A ball cage on a 2.98 mm guide shaft can creep towards the front wall of its stage, which would leave too few balls under the carriage at the other end of travel. A stop on each shaft must halt the cage's front face 2 mm behind that wall. The cage has a 3.2 mm bore and is 5.2 mm across, with its outer edge rounded by 0.4 mm. The carriage's race, of 5.38 mm bore, runs right up to the wall and must pass over the stop without touching. The cage arrives with only the small force of rolling slip. The stop is threaded on as the shaft is slid in, and 800 are needed a year.

A plain ring does this: 2 mm long, set against the wall, so its length alone places the cage. It is bonded there, which the light contact force allows, and needs no screw or groove in the shaft.

The 4 mm outside leaves 0.69 mm to the race. It still covers 0.4 mm of the cage's end face all round, from the cage's 1.6 mm bore radius to 2.0 mm, and stays inside the rounded edge that begins at 2.2 mm. The 3.1 mm bore slips over the shaft with 0.06 mm all round for adhesive.

Stainless 303 cuts freely and won't rust beside the bearing. The ring is turned, drilled and parted off in one chucking, then tumbled to remove burrs that could get among the balls.

The model, in CadQuery:

```python
"""Cage stop."""

import cadquery as cq

STOP_D, STOP_BORE, STOP_L = 4, 3.1, 2  # a ring on each shaft at the front wall; the race passes over it

result = cq.Workplane("XY").circle(STOP_D / 2).circle(STOP_BORE / 2).extrude(STOP_L)
```
